This part is the cylinder of a pneumatic three-jaw gripper and carries everything else; 1,000 a year. Depths run from its rear face, angles from jaw 1. A piston with a 50 mm seal works between a cap, 4 to 11 mm deep with a 51.8 mm flange under a 52 x 2 circlip, and a jaw guide that seats at 46 mm with a 50.4 mm spigot 7 mm long, three M5 screws at radius 31.5 mm (0, 120, 240°) and a 5 mm pin at radius 32 mm, 210°. The rear face offers M5 threads at those same places, M6 threads midway between, a 52 mm centring recess and a 5 mm pin hole at radius 32 mm, 90°; M4 screws pass through at the M6 places. Air at 0.6 MPa arrives by two M5 fittings on the side, and switches slide into 4.3 mm round grooves.

The switch grooves are wider inside than at their mouths and run the full length, so an extrusion gives them without machining. A solid 74 mm section in 6063-T6 is sawn to 46 mm, bored, and hard anodised so that the piston can run straight in it.

The grooves sit at radius 31.7 mm, which leaves 4.5 mm to the bore; hoop stress there is 0.6 x 25 / 4.5, about 3 MPa. The M6 threads come within 1 mm of the circlip groove.

The ports lie 11.5 and 38 mm from the rear face, level with the gaps at the piston's two stops. Each has a 10 mm spot face and ends in a 1.5 mm drilling that throttles the flow. The M6 holes run on through at 5.1 mm and pass the M4 screws with 0.55 mm all round. Shallow chamfers at both ends of the bore let the seals in uncut.

CAD program (FreeCAD, mm):

```python
"""Body, from its front face, which meets the guide: the rear or mounting face, from which the brief's depths run, is at z = 46. +x points toward jaw 1."""

import math
import FreeCAD as App
import Part
from FreeCAD import Vector

JAW_ANGLES = (0, 120, 240)
BOLT_ANGLES = (60, 180, 300)
BOLT_R = 31.5
PIN_R = 32
PIN_ANGLE = 90
PIN_D = 5
PIN_DEPTH = 5.2
GUIDE_PIN_ANGLE = 210  # the pin that clocks the guide
PIN_PILOT, PIN_PILOT_DEPTH = 4.8, 5.8  # drilled, then reamed
LEAD = 0.5  # lead-in chamfers
SEAL_LEAD = 1.2  # length of the shallow chamfers that a seal passes
EDGE, HOLE_EDGE = 0.3, 0.2  # broken edges
DRILL_ANGLE = 140
TAP_DRILL = {3: 2.5, 4: 3.3, 5: 4.2, 6: 5.1}
BODY_D, BODY_L, BORE = 74, 46, 50
MOUTH_D, MOUTH_L = 50.5, 9.5  # front of the bore, which takes the guide's spigot
RECESS_D, RECESS_L = 52, 5.65  # centring recess, 52 H9; it leaves the cap's flange 0.15 of play under the circlip
CLIP_AT, CLIP_D, CLIP_SLOT = 2, 55, 2.15  # groove for a DIN 472 circlip 52 x 2
SWITCH_ANGLE, SWITCH_R, SWITCH_D = 20, 31.7, 4.3  # round grooves for D-M9 switches
SWITCH_MOUTH, SWITCH_LIP_R, SWITCH_FLARE = 3, 34, 50
REAR_M5, REAR_M5_DRILL, REAR_M6 = 10, 13.5, 12  # the M6 holes run on through at 5.1, and pass the M4 plate screws with 0.55 all round
FRONT_M5, FRONT_M5_DRILL = 11, 14.5
PORTS = ((-140, 11.5), (-100, 38))  # M5 x 0.8 air ports, opening and closing: angle, distance from the mounting face
PORT_FACE_D, PORT_FACE_R, PORT_THREAD, PORT_DRILL, PORT_JET = 10, 36, 5.5, 8, 1.5
Z = Vector(0, 0, 1)


def polar(r, angle, z=0):
    return Vector(r * math.cos(math.radians(angle)), r * math.sin(math.radians(angle)), z)


def facing(r, angles, z, up=1):
    """Places on a circle, on a face that looks up or down."""
    return [App.Placement(polar(r, a, z), App.Rotation(Z, Vector(0, 0, up))) for a in angles]


def half_section(points):
    """A face in the XZ plane through (diameter, z) points."""
    corners = [Vector(d / 2, 0, z) for d, z in points]
    return Part.Face(Part.makePolygon(corners + corners[:1]))


def turned(points):
    """The half section, revolved about the z axis."""
    return half_section(points).revolve(Vector(), Z, 360)


def groove(mouth_d, floor_d, z, width):
    return turned([(mouth_d, z), (floor_d, z), (floor_d, z + width), (mouth_d, z + width)])


def drill_point(d):
    return d / 2 / math.tan(math.radians(DRILL_ANGLE / 2))


def drilled(d, depth, size, size_depth):
    """A chamfered hole down from z = 0, tapped or reamed to a larger size over part of its depth."""
    return turned([(0, 0), (size + 2 * HOLE_EDGE, 0), (size, -HOLE_EDGE), (size, -size_depth), (d, -size_depth), (d, -depth), (0, -depth - drill_point(d))])


def tapped(size, depth, drill_depth):
    return drilled(TAP_DRILL[size], drill_depth, size, depth)


def pin_hole():
    return drilled(PIN_PILOT, PIN_PILOT_DEPTH, PIN_D, PIN_DEPTH)


def extrusion():
    """The outside of the extrusion."""
    flare = math.tan(math.radians(SWITCH_FLARE)) * (BODY_D / 2 + 1 - SWITCH_LIP_R) + SWITCH_MOUTH / 2
    upper = [(SWITCH_R, SWITCH_MOUTH / 2), (SWITCH_LIP_R, SWITCH_MOUTH / 2), (BODY_D / 2 + 1, flare)]
    corners = [Vector(x, -y, 0) for x, y in upper] + [Vector(x, y, 0) for x, y in upper[::-1]]
    mouth = Part.Face(Part.makePolygon(corners + corners[:1])).extrude(Vector(0, 0, BODY_L))
    slot = Part.makeCylinder(SWITCH_D / 2, BODY_L, Vector(SWITCH_R, 0, 0)).fuse(mouth)
    # the cylinder's seam falls in a switch groove
    section = Part.makeCylinder(BODY_D / 2, BODY_L).rotated(Vector(), Z, SWITCH_ANGLE)
    for angle in (SWITCH_ANGLE, -SWITCH_ANGLE):
        section = section.cut(slot.rotated(Vector(), Z, angle))
    section = section.removeSplitter()
    lips = [e for e in section.Edges if math.hypot(e.CenterOfMass.x, e.CenterOfMass.y) > BODY_D / 2 - 0.01]
    return section.makeFillet(2, lips)


def cut_at(shape, tool, places):
    for place in places:
        shape = shape.cut(tool.transformed(place.toMatrix()))
    return shape


BORE_FRONT = [(MOUTH_D + 2 * LEAD, 0), (MOUTH_D, SEAL_LEAD), (MOUTH_D, MOUTH_L), (BORE, MOUTH_L + 1)]
BORE_REAR = [(RECESS_D + 2 * EDGE, BODY_L), (RECESS_D, BODY_L - EDGE), (RECESS_D, BODY_L - RECESS_L), (BORE + 2 * LEAD, BODY_L - RECESS_L), (BORE, BODY_L - RECESS_L - SEAL_LEAD)]

body = extrusion()
body = body.cut(turned([(0, 0), *BORE_FRONT, *BORE_REAR[::-1], (0, BODY_L)]))
body = body.cut(groove(BORE, CLIP_D, BODY_L - CLIP_AT - CLIP_SLOT, CLIP_SLOT))
body = cut_at(body, tapped(5, REAR_M5, REAR_M5_DRILL), facing(BOLT_R, JAW_ANGLES, BODY_L))
body = cut_at(body, tapped(6, REAR_M6, BODY_L + 1), facing(BOLT_R, BOLT_ANGLES, BODY_L))
body = cut_at(body, tapped(5, FRONT_M5, FRONT_M5_DRILL), facing(BOLT_R, JAW_ANGLES, 0, -1))
body = cut_at(body, pin_hole(), facing(PIN_R, [PIN_ANGLE], BODY_L) + facing(PIN_R, [GUIDE_PIN_ANGLE], 0, -1))

ports = [App.Placement(polar(PORT_FACE_R, a, BODY_L - at), App.Rotation(Z, polar(1, a))) for a, at in PORTS]
body = cut_at(body, Part.makeCylinder(PORT_FACE_D / 2, 2), ports)
body = cut_at(body, tapped(5, PORT_THREAD, PORT_DRILL), ports)
body = cut_at(body, Part.makeCylinder(PORT_JET / 2, PORT_FACE_R - BORE / 2 + 1, Vector(), -Z), ports)

result = body.removeSplitter()
Part.show(result)
```
